We need the front of an outdoor air-conditioner cabinet, which also guides the fan's air out. Datum: x right from the middle, y back from the front face, z up from the ground (mm).

- Fan: 416 diameter, 900 rpm, axis at x = -98, z = 290; its blade tips begin at y = 47.
- Grille, 508 across, cut flat 229.5 above the axis to stay below the top cover, screwed on from behind at four points 246.5 from the axis, at 45° to the upright.
- Floor pan behind, with M4 threads at z = 31.5, x = -328, 55 and 328.
- Side panels, outer faces at x = ±389.2, with M4 threads at y = 23, z = 170 and 400.
- Top cover, 0.8 thick and flush with this panel, lower edge at z = 520.5; its M4 screws enter at x = -228 and 178, z = 530.5.
- A heat sink behind x = 98 to 168, z = 460 to 505 needs outside air, without rain.
- 200,000 a year.

One 0.8 mm sheet of electrogalvanised DC01, drawn, pierced and powder coated, can be both cabinet front and fan mouth. The zinc guards the steel outdoors where the powder is broken. The mouth is 430 mm across, which leaves 7 mm round the blade tips. It has a 10 mm lip radius and runs back to y = 62, past the front of the tips. It is drawn as a closed cup, and the bottom is trimmed off.

The ends wrap round the corners and reach back to y = 32 along the sides, where the side screws hold them. At z = 517 the sheet steps in by its own thickness over 3 mm, so the top cover's skirt lies flush over it. The two top screws get drawn collars, since 0.8 mm alone holds little thread.

Six louvres, 83 to 39 mm long, feed the heat sink. They are hoods 3 mm high and open downward, so rain runs past.

A raised field, 190 × 428 × 4 mm, stiffens the flat sheet right of the fan.

The model, in FreeCAD:

```python
"""Front panel."""

import math
import FreeCAD as App
import Part
from FreeCAD import Vector

W, H, CORNER = 780, 542, 12
D = 290
T = 0.8
COLLAR_H = 1  # of a drawn screw hole
PAN_Z = 18
SEAM = 520.5
TOP_R = 6
JOGGLE = 3
JOGGLE_Z = 517
PANEL_TOP = H - TOP_R - 0.5
RETURN = 32
LOW_Z, HIGH_Z = 31.5, 530.5  # screw rows
FIELD_X, FIELD_Z, FIELD_W, FIELD_H, FIELD_RISE = 274, 278, 190, 428, 4
LOUVRE_END, LOUVRE_Z, LOUVRE_PITCH, LOUVRE_W, LOUVRE_H = 163, 495, 10.2, 7, 3
LOUVRE_LENGTHS = (83, 72, 62, 53, 46, 39)
FAN_X, FAN_Z = -98, 290
THROAT, BELL_R, BELL_DEPTH = 215, 10, 62
GRILLE_R = 254
GRILLE_BOSS_R = 246.5
SCREW_L = 10
PILOT = 3.6
CLEAR = 5
SCREWS = {
    "top front": [(-228, HIGH_Z), (178, HIGH_Z)],
    "returns": [(23, z) for z in (170, 400)],
    "front": [(x, LOW_Z) for x in (-328, 55, 328)],
}

X_AXIS, Y_AXIS, Z_AXIS = Vector(1, 0, 0), Vector(0, 1, 0), Vector(0, 0, 1)


def plan(inset, z, height):
    """The cabinet's outline at height z, extruded."""
    box = Part.makeBox(W - 2 * inset, D - 2 * inset, height, Vector(inset - W / 2, inset, z))
    uprights = [e for e in box.Edges if e.BoundBox.ZLength > height / 2]
    return box.makeFillet(CORNER - inset, uprights)


def tapered(length, width, corner, rise, lean):
    """A rounded block, centred on the origin, whose walls lean in by lean over its rise."""
    x, y = length / 2, width / 2
    cx, cy = x - corner, y - corner
    along = Part.Face(Part.makePolygon([
        Vector(-x, -cy, 0),
        Vector(x, -cy, 0),
        Vector(x - lean, -cy, rise),
        Vector(lean - x, -cy, rise),
        Vector(-x, -cy, 0),
    ])).extrude(Vector(0, 2 * cy, 0))
    across = Part.Face(Part.makePolygon([
        Vector(-cx, -y, 0),
        Vector(-cx, y, 0),
        Vector(-cx, y - lean, rise),
        Vector(-cx, lean - y, rise),
        Vector(-cx, -y, 0),
    ])).extrude(Vector(2 * cx, 0, 0))
    corners = []
    for k, (sx, sy) in enumerate([(1, 1), (-1, 1), (-1, -1), (1, -1)]):
        quarter = Part.makeCone(corner, corner - lean, rise, Vector(0, 0, 0), Z_AXIS, 90)
        corners.append(quarter.rotated(Vector(0, 0, 0), Z_AXIS, 90 * k).translated(Vector(sx * cx, sy * cy, 0)))
    return along.multiFuse([across] + corners).removeSplitter().Solids[0]


def emboss(x, z, length, width, corner, rise, slope, crown, inset):
    """A raised field whose walls climb at slope to a rounded crown; inset gives the face that far under the skin."""
    back = inset * math.tan(math.radians(slope / 2))
    lean = rise / math.tan(math.radians(slope))
    field = tapered(length - 2 * back, width - 2 * back, corner - back, rise, lean)
    top = max(field.Faces, key=lambda f: f.CenterOfMass.z)
    field = field.makeFillet(crown - inset, top.Edges)
    return field.rotated(Vector(0, 0, 0), X_AXIS, 90).translated(Vector(x, inset, z))


def louvre(x, z, length, inset):
    """A rounded hood, open downward."""
    upper = Part.makeBox(2 * length, 4 * LOUVRE_H, 2 * LOUVRE_W, Vector(x - length, -2 * LOUVRE_H, z))
    return emboss(x, z, length, 2 * LOUVRE_W, 4.5, LOUVRE_H, 45, 2.5, inset).common(upper)


def front_form(inset):
    field_foot = App.BoundBox(
        FIELD_X - FIELD_W / 2 - 1, inset - 0.1, FIELD_Z - FIELD_H / 2 - 1,
        FIELD_X + FIELD_W / 2 + 1, inset + 0.1, FIELD_Z + FIELD_H / 2 + 1,
    )
    # steps in under the top's skirt
    joggle = tapered(W - 2 * inset, D - 2 * inset, CORNER - inset, JOGGLE, T)
    form = plan(inset, 0, JOGGLE_Z).multiFuse([
        joggle.translated(Vector(0, D / 2, JOGGLE_Z)),
        plan(inset + T, JOGGLE_Z + JOGGLE, 2 * (H - SEAM)),
        emboss(FIELD_X, FIELD_Z, FIELD_W, FIELD_H, 17, FIELD_RISE, 25, 8, inset),
    ]).removeSplitter().Solids[0]
    form = form.makeFillet(6 + inset, [e for e in form.Edges if field_foot.isInside(e.BoundBox)])
    form = form.multiFuse([
        louvre(LOUVRE_END - length / 2, LOUVRE_Z - k * LOUVRE_PITCH, length, inset)
        for k, length in enumerate(LOUVRE_LENGTHS)
    ])

    # bell mouth
    mouth, depth = THROAT + BELL_R + 1, BELL_DEPTH + BELL_R + inset
    reach = (BELL_R - inset) * math.sqrt(0.5)
    lip = Part.Arc(
        Vector(THROAT + BELL_R, inset, 0),
        Vector(THROAT + BELL_R - reach, BELL_R - reach, 0),
        Vector(THROAT + inset, BELL_R, 0),
    ).toShape()
    sides = Part.makePolygon([
        Vector(THROAT + inset, BELL_R, 0),
        Vector(THROAT + inset, depth, 0),
        Vector(0, depth, 0),
        Vector(0, -1, 0),
        Vector(mouth, -1, 0),
        Vector(mouth, inset, 0),
        Vector(THROAT + BELL_R, inset, 0),
    ])
    bell = Part.Face(Part.Wire([lip] + sides.Edges)).revolve(Vector(0, 0, 0), Y_AXIS, 360)
    return form.cut(bell.translated(Vector(FAN_X, 0, FAN_Z))).removeSplitter()


height = PANEL_TOP - PAN_Z
extent = Part.makeBox(W + 2, 2 * RETURN, height, Vector(-W / 2 - 1, -RETURN, PAN_Z)).fuse(
    Part.makeBox(2 * GRILLE_R, 2 * BELL_DEPTH, height, Vector(FAN_X - GRILLE_R, -BELL_DEPTH, PAN_Z))
).removeSplitter()
panel = front_form(0).cut(front_form(T)).common(extent)

# Clearance holes: front, grille and returns
holes = [
    Part.makeCylinder(CLEAR / 2, 2 * SCREW_L, Vector(x, -SCREW_L, z), Y_AXIS)
    for x, z in SCREWS["front"]
]
for angle in (45, 135, 225, 315):
    x = FAN_X + GRILLE_BOSS_R * math.cos(math.radians(angle))
    z = FAN_Z + GRILLE_BOSS_R * math.sin(math.radians(angle))
    holes.append(Part.makeCylinder(CLEAR / 2, 2 * SCREW_L, Vector(x, -SCREW_L, z), Y_AXIS))
for s in (-1, 1):
    for y, z in SCREWS["returns"]:
        holes.append(Part.makeCylinder(CLEAR / 2, 2 * SCREW_L, Vector(s * W / 2 - SCREW_L, y, z), X_AXIS))
panel = panel.cut(holes)

# Drawn holes for the top's screws, each with a collar on the inside
panel = panel.multiFuse([
    Part.makeCylinder((PILOT + T) / 2, COLLAR_H, Vector(x, 2 * T, z), Y_AXIS)
    for x, z in SCREWS["top front"]
])
panel = panel.cut([
    Part.makeCylinder(PILOT / 2, SCREW_L, Vector(x, 0, z), Y_AXIS)
    for x, z in SCREWS["top front"]
])

result = panel.removeSplitter()
Part.show(result)
```
